Four ultrasonic discs throw up small fountains of disinfectant inside a round guard. We need a lid that throws the splashes back, lets the mist out upward, and lifts off by hand so that the discs can be wiped.

Datum: centre of the guard's rim. The guard is 90 mm outside and 85 mm inside. Four windows, 38 mm wide, are cut 30 mm down from its rim at 45°, 135°, 225° and 315°; air may enter only through their lowest 18 mm. The disc axes stand at the same angles, 26.9 mm out.

A tank is lowered over the lid. Its central duct starts 4.5 mm above the rim and is about 103.7 mm wide from 10.5 mm up. Air must not slip past the lid into the duct, but condensate must run back. 200 a year.

The lid has two jobs at its edge: plug into the guard, and nearly fill the duct. A 4 mm spigot of 84.4 mm centres it in the guard. Above the rim it flares to a 101 mm collar, which leaves a ring gap of about 1.3 mm in the duct, enough for condensate and little for air.

Four keys, 37.4 mm wide, hang 12 mm into the windows and close their tops. They also fix the lid's angle. That matters, since the roof must be solid over the fountains: four 24 mm square openings lie between the discs, and no edge comes nearer than 8.7 mm to a disc's axis.

I print it solid in PETG, which bears the disinfectants, with the roof on the bed. The inside then closes in at about 41° from upright and needs no supports. Its own weight holds it.

The part in build123d (millimetres):

```python
"""Guard cap."""

from build123d import *

GUARD_D = 90
GUARD_WALL = 2.5
GUARD_WINDOW = (38, 30)
GUARD_CAP_D, GUARD_CAP_H, GUARD_CAP_FLARE, GUARD_CAP_LIP, GUARD_CAP_KEY = 101, 15.5, 8, 4, 12
MIST_SLOT, MIST_SLOT_R = 24, 34


def section(points):
    """Half the section of a round piece from (radius, z) corners; a third number rounds that corner."""
    with BuildSketch(Plane.XZ) as half:
        with BuildLine():
            Polyline(*[p[:2] for p in points], close=True)
        make_face()
        for r, z, edge in (p for p in points if len(p) == 3):
            fillet(half.vertices().sort_by_distance((r, z, 0))[0], edge)
    return half.sketch


spigot, rim, collar = GUARD_D / 2 - GUARD_WALL - 0.3, GUARD_D / 2, GUARD_CAP_D / 2
inner, roof = spigot - 2, GUARD_CAP_H - GUARD_WALL
with BuildPart() as cap:
    revolve(section([(inner, -GUARD_CAP_LIP), (spigot, -GUARD_CAP_LIP), (spigot, 0), (rim, 0), (collar, GUARD_CAP_FLARE), (collar, GUARD_CAP_H - 1), (collar - 1, GUARD_CAP_H), (0, GUARD_CAP_H),
                     (0, roof), (collar - GUARD_WALL, roof), (collar - GUARD_WALL, GUARD_CAP_FLARE + 1), (inner, 0)]), Axis.Z)
    with BuildSketch():
        with PolarLocations(spigot, 4, 45):
            Rectangle(16, GUARD_WINDOW[0] - 0.6)
        Circle(rim, mode=Mode.INTERSECT)
        Circle(inner, mode=Mode.SUBTRACT)
    extrude(amount=-GUARD_CAP_KEY)
    with BuildSketch(Plane.XY.offset(roof)):
        with PolarLocations(MIST_SLOT_R, 4):
            RectangleRounded(MIST_SLOT, MIST_SLOT, 3)
    extrude(amount=GUARD_WALL, mode=Mode.SUBTRACT)

result = cap.part
```
